We need the upright that carries the roof's lifting screw, between two cross ties of the rear portal. Datum: the lower tie's top face, on the screw's axis. The upper tie's underside is 1,432 mm above it. Both ties are slotted profile and reach from 40 mm ahead of the axis to 120 mm behind it.

Two bearing blocks sit against a plane 40 mm behind the axis, at heights 651 to 711 and 1,269 to 1,329. Each has two M8 screws, 48 mm to the right of the axis, and a 5 mm pin at mid-height, 35 mm to the right, that stands 8 mm into your part.

The screw pushes down with 2.5 kN, 3.75 kN at peak. Indoors; two a year.

The blocks want a straight face with a line of threads 48 mm beside the screw. Slotted 80 × 40 profile in 6063 gives both face and threads: a slot runs the whole height, and slot nuts go where they are needed. It is sawn to 1,432 mm.

The load is eccentric. The section's middle lies 80 mm behind the screw and 48 mm beside it, so 2.5 kN makes 200 Nm fore and aft and 120 Nm sideways. I turn the 80 mm side fore and aft, against the larger moment; it then ends flush with the ties' rear faces.

Both cores are tapped M8 at each end for connector screws into the ties. Slot nuts hold along the slot only by friction, so two blind 5 mm holes take the blocks' pins, which carry the thrust. They lie 13 mm off the slot's middle, in the solid edge beside its undercut.

On a bare profile the pins would hold the blocks 8 mm off the face, and they couldn't seat. The two pin holes are therefore 8.5 mm deep, in the front face, 35 mm to the right of the screw at heights 681 and 1,299 mm. The threads are 18 mm deep, in both cores at each end.

CAD program (build123d, mm):

```python
"""Column spine.

The origin is the middle of the section at its lower end, 80 mm behind and 48 mm to the right of the brief's datum.
x runs rearward, y to the right, z up.
"""

import math
from collections import defaultdict, namedtuple
from build123d import *

UNDER = (Align.CENTER, Align.CENTER, Align.MAX)
THIN = 6.35
PLATE = 9.53
SLAB = 19.05
CORNER = 4
GRID, SMALL_GRID = 40, 30
LIP, SLOT_DEPTH = 4.5, 12.5
SLOT = {GRID: [(4.1, 0), (4.1, LIP), (10, LIP), (10, 7), (4.5, SLOT_DEPTH)], SMALL_GRID: [(3.1, 0), (3.1, 3), (7.5, 3), (7.5, 4.5), (3, 9)]}
CORE = {GRID: 6.8, SMALL_GRID: 5}
VOID = [(12, 27), (7, 32), (7, 36)]  # half width and distance from the node between four cells
WEB_GAP = 18
PITCH = {4: 0.7, 5: 0.8, 6: 1, 8: 1.25, 10: 1.5, 12: 1.75, 16: 2}
TAP_DRILL = {4: 3.3, 5: 4.2, 6: 5, 8: 6.8, 10: 8.5, 12: 10.2, 16: 14}
THREADS = {"tap": {d: (PITCH[d], TAP_DRILL[d]) for d in PITCH}, "fine": {8: (1, 7), 12: (1.5, 10.5), 22: (1, 21)}}  # pitch and tap drill; switches and glands have fine threads
Guide = namedtuple("Guide", "width height sunk block_w block_h block_l across along screw thread")  # thread: the depth of the block's blind holes
GUIDE = {15: Guide(15, 15, 5.3, 34, 28, 61, 26, 26, 4, 5), 20: Guide(20, 17.5, 8.5, 44, 30, 77, 32, 36, 5, 6), 25: Guide(23, 22, 9, 48, 40, 84, 35, 35, 6, 8)}
Kit = namedtuple("Kit", "lead bearing through half_w half_h length foot foot_screw coupling_d coupling_l motor_d motor_holes screw "
                        "nut_d nut_l flange_d flange_t nut_holes mount mount_screw collar switch_l")
KIT = {
    12: Kit(3, "728", 21, 31, 20, 40, 25, 5, 19, 24, 36, 15.5, 4, 18, 25, 35, 5, 13.5, 12, 5, 12, 50),
    16: Kit(4, "7200", 26, 39, 25, 48, 32, 6, 25, 30, 45, 19.5, 5, 24, 25, 44, 6, 17, 16, 6, 16, 60),
    25: Kit(5, "7204", 42, 58, 40, 60, 48, 8, 39, 38, 63, 28, 6, 40, 45, 62, 10, 25.5, 30, 10, 28, 75),
}
OVERRUN = 1.5
BASE_L, BASE_Y, BASE_Z, BASE_H, BASE_T = 3160, 960, 20, 160, 80
BASE_IN = BASE_Y - BASE_T
BED_TOP = BASE_Z + SLAB
MEMBER_TOP = BASE_Z + 80
COLUMN_X, COLUMN_Y, COLUMN_TOP, COLUMN_TIE_Z = 2980, 280, 2272, 720
COLUMN_FRONT = COLUMN_X - 80
COLUMN_IN = COLUMN_Y - 40
BRACE_L = 636
PENDANT_Z = 890
ROOF_TIP = 630
ROOF_Y = 300
TRUSS_GAP = 207
TOP_TIP = 1080
CARRIAGE_X = COLUMN_FRONT - GUIDE[25].block_h - SLAB
TRUSS_ANGLE = 48
NODE_FACE = 32
TRUSS_SIN, TRUSS_COS = math.sin(math.radians(TRUSS_ANGLE)), math.cos(math.radians(TRUSS_ANGLE))
NODE_H = NODE_FACE * TRUSS_COS
DIAGONAL_L = (TRUSS_GAP - NODE_H) / TRUSS_SIN
HEADER_Y = 515
SIDE_X = (100, 3065)
POST_TOP = 1040
DOOR_X = (460, 1412)
DOOR_Z = (643, 1037)
FLOOR_X = (-460, 2730)
FLOOR_Y = 560
FRAME_Z = 280
FRAME_TOP = FRAME_Z + 80
FLOOR_TOP, FLOOR_IN = FRAME_TOP + PLATE, FLOOR_Y - 80
FLOOR_MEMBERS = (-420, 60, 560, 2690)
STEP_X = (682, 2308)
STEP_Y = 920
LEG_Z = 236
JACK = (80, 72, 62)
JACK_KIT = KIT[16]._replace(nut_d=28, nut_l=SLAB, flange_d=48, nut_holes=19)
SAFETY_NUT = (32, 12)
WEAR_GAP = 1
JACK_PLATE_Z = BED_TOP + JACK[2] + OVERRUN + SAFETY_NUT[1] + WEAR_GAP + JACK_KIT.flange_t
OUTRIGGER_L = 70
CONSOLE_X = 1520
CONSOLE_Z = 795
CONSOLE_TIP = 1040
STEER_POST_L = 615
PLATFORM_Z = 745
PLATFORM_Y = 580
STEER_BEAM_X = (-355, 520)
STEER_BEAM_Z = 945
TABLE_TOP = STEER_BEAM_Z - 40 - GUIDE[25].block_h
PEDAL_POST_L = 250
BARS = {
    "Base beam": (80, 160, BASE_L - 2 * BASE_T), "Base end": (80, 160, 2 * BASE_IN), "Corner post": (80, 80, BASE_H - 10),
    "Low member": (80, 40, 2 * BASE_IN), "Rail member": (80, 80, 2 * BASE_IN),
    "Column": (160, 80, COLUMN_TOP - MEMBER_TOP), "Column tie": (160, 80, 2 * COLUMN_IN), "Column spine": (80, 40, COLUMN_TOP - COLUMN_TIE_Z - 120),
    "Brace": (80, 40, BRACE_L), "Pendant post": (80, 40, PENDANT_Z - THIN - BASE_Z),
    "Lower chord": (40, 80, CARRIAGE_X - ROOF_TIP), "Upper chord": (40, 40, CARRIAGE_X - TOP_TIP), "Diagonal": (30, 30, DIAGONAL_L),
    "Roof tie": (40, 40, 2 * ROOF_Y - 40), "Header": (80, 40, 2 * HEADER_Y),
    "Side beam": (120, 40, SIDE_X[1] - SIDE_X[0]), "Hinge bar": (40, 40, POST_TOP - DOOR_Z[0]),
    "Door bar": (40, 40, DOOR_X[1] - DOOR_X[0]), "Door middle bar": (40, 40, DOOR_X[1] - DOOR_X[0] - 80), "Door upright": (40, 40, DOOR_Z[1] - DOOR_Z[0] - 80),
    "Floor beam": (80, 80, FLOOR_X[1] - FLOOR_X[0]), "Floor member": (80, 80, 2 * FLOOR_IN), "Nose member": (80, 80, 2 * FLOOR_IN),
    "Slot beam": (40, 80, FLOOR_MEMBERS[3] - FLOOR_MEMBERS[2] - 80), "Pedal beam": (40, 80, FLOOR_MEMBERS[2] - FLOOR_MEMBERS[1] - 80),
    "Hanger": (80, 80, FRAME_Z - JACK_PLATE_Z - SLAB), "Outrigger": (80, 80, OUTRIGGER_L),
    "Step beam": (40, 80, STEP_X[1] - STEP_X[0] - 80), "Step bar": (40, 80, STEP_Y - FLOOR_Y - 40), "Step leg": (40, 40, FRAME_TOP - LEG_Z),
    "Console post": (80, 40, CONSOLE_Z - 20 - FLOOR_TOP - PLATE), "Console arm": (40, 40, CONSOLE_X + 40 - CONSOLE_TIP),
    "Steering sill": (80, 80, FLOOR_MEMBERS[1] - FLOOR_MEMBERS[0] - 80), "Steering post": (80, 80, STEER_POST_L),
    "Platform beam": (80, 80, 2 * PLATFORM_Y), "Platform tie": (40, 40, 2 * PLATFORM_Y),
    "Riser": (80, 80, TABLE_TOP - SLAB - PLATFORM_Z), "Steering beam": (80, 80, STEER_BEAM_X[1] - STEER_BEAM_X[0]),
    "Pedal post": (40, 80, PEDAL_POST_L),
}


def polar(length, angle, start=(0, 0)):
    return start[0] + length * math.cos(math.radians(angle)), start[1] + length * math.sin(math.radians(angle))


def mirrored(half):
    """A whole outline from its right half."""
    return half + [(-u, v) for u, v in reversed(half)]


# One hole of a series; the drill goes on to "drilled" if it is blind.
ScrewHole = namedtuple("ScrewHole", "kind d depth drilled at out")
HOLES = defaultdict(list)
DRILL_POINT = 0.3


def screw_holes(piece):
    """Cuts the piece's hole series into the part that is being built."""
    series = defaultdict(list)
    for hole in HOLES[piece]:
        series[(*hole[:4], hole.out)].append(Plane(hole.at, z_dir=hole.out))
    for (kind, d, depth, drilled, _), mouths in series.items():
        with Locations(mouths):
            if kind == "flush":
                Cone(d / 2 - depth, d / 2, depth, align=UNDER, mode=Mode.SUBTRACT)
            else:
                Cylinder(d / 2, depth, align=UNDER, mode=Mode.SUBTRACT)
            if drilled:
                drill = THREADS[kind][d][1] if kind in THREADS else d
                Cylinder(drill / 2, drilled, align=UNDER, mode=Mode.SUBTRACT)
                with Locations((0, 0, -drilled)):
                    Cone(0, drill / 2, DRILL_POINT * drill, align=UNDER, mode=Mode.SUBTRACT)


def outline(points, radius=CORNER):
    """A polygon with rounded corners."""
    turn = sum(a[0] * b[1] - a[1] * b[0] for a, b in zip(points, points[1:] + points[:1]))
    with BuildSketch() as sketch:
        Polygon(*(points if turn > 0 else points[::-1]), align=None)
        if radius:
            fillet(sketch.vertices(), radius)
    return sketch.sketch


def cells(size):
    """Middles of the grid's cells across a profile of this size."""
    grid = min(size, GRID)
    return [grid / 2 - size / 2 + k * grid for k in range(size // grid)]


def profile_section(w, h):
    grid, rim = min(w, h, GRID), []
    half = [(-u, v) for u, v in SLOT[grid]]
    for k, (along, deep) in enumerate(((w, h), (h, w)) * 2):
        side = [(-along / 2, 0)] + [(c + u, v) for c in cells(along) for u, v in mirrored(half)]
        rim += [polar(v - deep / 2, 90 * k + 90, polar(u, 90 * k)) for u, v in side]
    nodes_x, nodes_y = ([c + GRID / 2 for c in cells(size)[:-1]] for size in (w, h))
    with BuildSketch() as section:
        Polygon(*rim, align=None)
        fillet([v for v in section.vertices() if abs(v.X) + abs(v.Y) > (w + h) / 2 - 1], grid / 10)
        with Locations([(u, v) for u in cells(w) for v in cells(h)]):
            Circle(CORE[grid] / 2, mode=Mode.SUBTRACT)
        for u in nodes_x or [0]:
            for v in nodes_y or [0]:
                for nodes, size, at, turn in ((nodes_x, h, v, 0), (nodes_y, w, u, -90)):
                    if nodes:
                        walls = [size / 2 - way * at for way in (1, -1)]
                        up, down = ([(a, b + wall - GRID) for a, b in VOID] if wall <= GRID else [(VOID[0][0], WEB_GAP)] for wall in walls)
                        with Locations(Pos(u, v) * Rot(0, 0, turn)):
                            add(outline(mirrored([(a, -b) for a, b in reversed(down)] + up), 0), mode=Mode.SUBTRACT)
    return section.sketch


piece = "Column spine"

w, h, length = BARS[piece]
# The bearing blocks' pins in the front face, and the connector screws' threads in the cores
HOLES[piece] += [ScrewHole("blind", 5, 8.5, 8.5, (-w / 2, -13, z), (-1, 0, 0)) for z in (681, 1299)]
HOLES[piece] += [ScrewHole("tap", 8, 18, 0, (x, 0, end * length), (0, 0, 2 * end - 1)) for end in (0, 1) for x in cells(w)]
with BuildPart() as part:
    extrude(profile_section(w, h), length)
    screw_holes(piece)

result = part.part
```
